In a wheel motor turning at 2925 rpm, this piece joins a bought magnet ring to the motor shaft. Distances run along the shaft from the inner ring of a 6003 bearing; the inner ring of a 6002 bearing faces it at 54 mm. The shaft between them is 17 mm with a 5 × 20 mm key centred at 17 mm. The magnet ring has a 51 mm bore, is 17 mm long and must begin at 8 mm. Peak torque is 2.6 N m, the air gap is 0.6 mm, and the whole rotor must pass through a 63 mm stator bore. Two motors per vehicle make 40 a year.

With an air gap of 0.6 mm the ring must run true, so its seat and the shaft bore are turned on one piece of 6061-T6. The seat is 50.96 mm, which leaves a thin, even film for adhesive. A 56 mm collar, 3 mm thick, stops the ring at 8 mm and still passes the stator.

The carrier is 54 mm long and fills the space between the bearings, so it also keeps its own place. Its ends are stepped down to 26 mm to touch only the inner rings. Elsewhere the sleeve is 32 mm, which leaves 5 mm over the broached keyway; at 26 mm there is only about 2.

The key carries 2.6 / 0.0085 = 306 N. On 15 × 2 mm of flank that is 10 MPa, so aluminium is enough.

The model, in build123d:

```python
"""Rotor carrier. The face of the 6003 bearing's inner ring, from which the brief measures, is at z = 34."""

import math
from build123d import *

KEYWAY = {5: (3, 2.3), 6: (3.5, 2.8)}  # DIN 6885: depth in the shaft, in the hub
MOTOR_FACE = 34
STACK = 13
ROTOR_BORE = 51
STACK_AT = 44
CAN_FLOOR = 88


def stepped(start, *steps, lead=0.5, bore=False):
    """A turned outline as (diameter, z), from (diameter, end) steps, with a lead-in at each outer corner."""
    corners, z = [], start
    for d, end in steps:
        corners += [(d, z), (d, end)]
        z = end
    way, points = -1 if bore else 1, []
    for i, (d, z) in enumerate(corners):
        beside = i + 1 if i % 2 else i - 1
        drop = (d - corners[beside][0]) * way if 0 <= beside < len(corners) else math.inf
        size = min(lead, drop / 4)
        corner = [(d - 2 * size * way, z), (d, z + size)] if i % 2 == 0 else [(d, z - size), (d - 2 * size * way, z)]
        if 0 < drop < 2:  # a small step is a ramp
            corner = [(d, z + 1 if i % 2 == 0 else z - 1)]
        points += corner if drop > 0 and lead else [(d, z)]
    return points


def half_section(outside, inside=None):
    """Half of a turned piece's section, to be revolved about z."""
    inside = inside or [(0, outside[0][1]), (0, outside[-1][1])]
    with BuildSketch(Plane.XZ) as section:
        Polygon(*[(d / 2, z) for d, z in outside + inside[::-1]], align=None)
    return section.sketch


def keyway(width, bore):
    """The broached way for a DIN 6885 key, on the +x side of a bore."""
    with BuildSketch() as way:
        Rectangle(bore / 2 + KEYWAY[width][1], width, align=(Align.MIN, Align.CENTER))
    return way.sketch


ROTOR_AT = STACK_AT - 2
ROTOR_CARRIER = (stepped(MOTOR_FACE, (26, MOTOR_FACE + 2), (32, ROTOR_AT - 3), (ROTOR_BORE + 5, ROTOR_AT), (ROTOR_BORE - 0.04, ROTOR_AT + STACK + 4), (32, CAN_FLOOR - 2), (26, CAN_FLOOR)),
                 stepped(MOTOR_FACE, (17, CAN_FLOOR), lead=0.3, bore=True))

with BuildPart() as carrier:
    revolve(half_section(*ROTOR_CARRIER), Axis.Z)
    extrude(keyway(5, 17), CAN_FLOOR, mode=Mode.SUBTRACT)

result = carrier.part
```
